The last link of a robot's thumb is built round a bought gearmotor, whose output shaft is the joint. Measure from that shaft, toward the tip.

The gearbox is 12 mm thick, reaches 9 mm to the gripping side and 16 mm to the back, and ends at 20 mm. The motor behind it is 16 mm round, centred 6 mm toward the back, and ends at 48 mm. An M2.5 thread in the gearbox's gripping side is at 15 mm. The lead comes out at 20 mm, 4.5 mm toward the gripping side.

Levers of the next link lie on both shaft ends, between 8.2 and 10.2 mm from the middle, and sweep a radius of 8.6 mm as the tip bends by 90°. A touch sensor, 22 x 11 x 2 mm, goes on the gripping side, centred at 38 mm. The motor gives 1.2 N m at most. It handles fruit, gently, in dust and juice. A hundred a year; no moulds.

The motor is the skeleton here, so the tip is a case pushed over it. Sintered PA12, painted, gives the stepped inside in one piece without a mould.

The case starts at 9 mm, just clear of the levers' sweep, and ends at 54 mm. It is 20.4 mm wide, flush with the levers. That leaves 2 mm of wall beside the motor and 4 mm beside the gearbox, thinning to 2 mm there too where the motor has to slide through. One countersunk M2.5 screw from the gripping side holds it; the close socket takes the turning load.

At the gearbox the gripping side stands 11.3 mm out. Between 21.5 and 27 mm it steps down to 6 mm. With a 5 mm radius at the end, the flat runs from 27 to 49 mm, exactly the sensor's 22 mm. At 1.2 N m the pad presses with 32 N.

A pocket at the gearbox's end, open to the gripping side and reaching 1 mm under the sensor, and a 3.5 mm hole through both sides let the 1.5 mm lead out on either hand. The hole leaves 1.1 mm of nylon to the sloping step; at 4.5 mm it would leave only 0.6 mm, too thin to sinter soundly.

The nylon alone doesn't keep juice out. The pocket faces the fruit, and at the mouth the motor's bore leaves a gap of up to 2.2 mm on each side of the gearbox, and the socket's play a 0.3 mm slit at its back; what ran in would gather round the motor's closed end. So neutral-cure, food-safe silicone fills the pocket, the side holes and the mouth all round the gearbox, flush with the case and so clear of the levers. It goes in once the sensor is stuck on, its lead and the motor's are laid and the screw is in, but before the levers go on and cover the mouth. To change the motor, cut the silicone out and fill afresh.

CAD program (FreeCAD, mm):

```python
"""Thumb tip."""

import FreeCAD as App
import Part
from FreeCAD import Vector

CLEAR = {2: 2.2, 2.5: 2.7, 3: 3.4, 4: 4.5, 5: 5.5, 6: 6.6, 8: 9, 10: 11, 16: 16.5}  # clearance drills


def spot(axis, level, a=0, b=0):
    return Vector(*{"x": (level, a, b), "y": (a, level, b), "z": (a, b, level)}[axis])


def both(size, middle=0):
    return middle - size, middle + size


def rounds(axis, start, end, d, spots=((0, 0),)):
    """Round bosses along an axis."""
    return [Part.makeCylinder(d / 2, abs(end - start), spot(axis, start, *p), spot(axis, end - start)) for p in spots]


def holes(shape, axis, mouth, end, d, spots=((0, 0),)):
    """Drilled holes; a tapped hole has its thread's major diameter."""
    return shape.cut(rounds(axis, mouth, end, d, spots))


def block(axis, start, end, first, second):
    """A pad or pocket along an axis between two pairs of limits."""
    size = spot(axis, end - start, first[1] - first[0], second[1] - second[0])
    return Part.makeBox(size.x, size.y, size.z, spot(axis, start, first[0], second[0]))


def countersinks(shape, axis, mouth, end, screw, spots):
    """Clearance holes with 90 degree seats for ISO 10642 screws."""
    shape = holes(shape, axis, mouth, end, CLEAR[screw], spots)
    return shape.cut([
        Part.makeCone(1.12 * screw, screw / 2, 0.62 * screw, spot(axis, mouth, *p), spot(axis, end - mouth))
        for p in spots
    ])


GEARBOX = dict(x=(-16, 9), y=(-9, 20), half=6, screw=15, leads=4.5)
MICRO_MOTOR = dict(d=16, x=-6, end=48)
LEVER_IN = 8.2
LEVER_T = 2
SOCKET_MOUTH = 9
SOCKET_WALL = 2.3
LEVER_OUT = LEVER_IN + LEVER_T
THUMB_PAD = (6, 38)
THUMB_LEAD = 25


def motor_socket(channel, start=0):
    """The room for a gearmotor that is pushed in along its length, with a channel for its lead."""
    (back, face), shoulder = GEARBOX["x"], GEARBOX["y"][1]
    room = block("y", start, shoulder, (back - 0.3, face), both(GEARBOX["half"] + 0.15))
    room = room.fuse(rounds("y", start, MICRO_MOTOR["end"] + 0.5, MICRO_MOTOR["d"] + 0.4, [(MICRO_MOTOR["x"], 0)]))
    room = room.fuse(block("y", shoulder, channel, (0, GEARBOX["leads"] + 2), both(3.5)))
    return room.removeSplitter()


length = MICRO_MOTOR["end"] + 6
face = THUMB_PAD[0]
radius = 5

back, front = GEARBOX["x"][0] - SOCKET_WALL, GEARBOX["x"][1] + SOCKET_WALL
room = motor_socket(THUMB_LEAD + 1)

side = [(back, SOCKET_MOUTH), (front, SOCKET_MOUTH), (front, 21.5), (face, 27), (face, length), (back + 2, length)]
outline = Part.makePolygon([Vector(x, y, -LEVER_OUT) for x, y in side + side[:1]])
bone = Part.Face(outline).extrude(Vector(0, 0, 2 * LEVER_OUT))
tip_edges = [e for e in bone.Edges if e.CenterOfMass.y > length - 0.01 and abs(e.CenterOfMass.z) < 0.01]
bone = bone.makeFillet(radius, tip_edges)

envelope = block("y", 0, length, (back, front), both(LEVER_OUT))
long_edges = [e for e in envelope.Edges if abs(e.CenterOfMass.y - length / 2) < 0.01]
bone = bone.common(envelope.makeFillet(4, long_edges))

bone = bone.cut(room)
bone = countersinks(bone, "x", front, 0, 2.5, [(GEARBOX["screw"], 0)])
bone = bone.cut(block("x", 0, front, (GEARBOX["y"][1], THUMB_LEAD + 3), both(3.5)))
bone = holes(bone, "z", *both(LEVER_OUT), 3.5, [(GEARBOX["leads"], THUMB_LEAD - 0.5)])  # leaves 1.1 to the sloping step; silicone fills it, the pocket and the mouth

result = bone.removeSplitter()
Part.show(result)
```
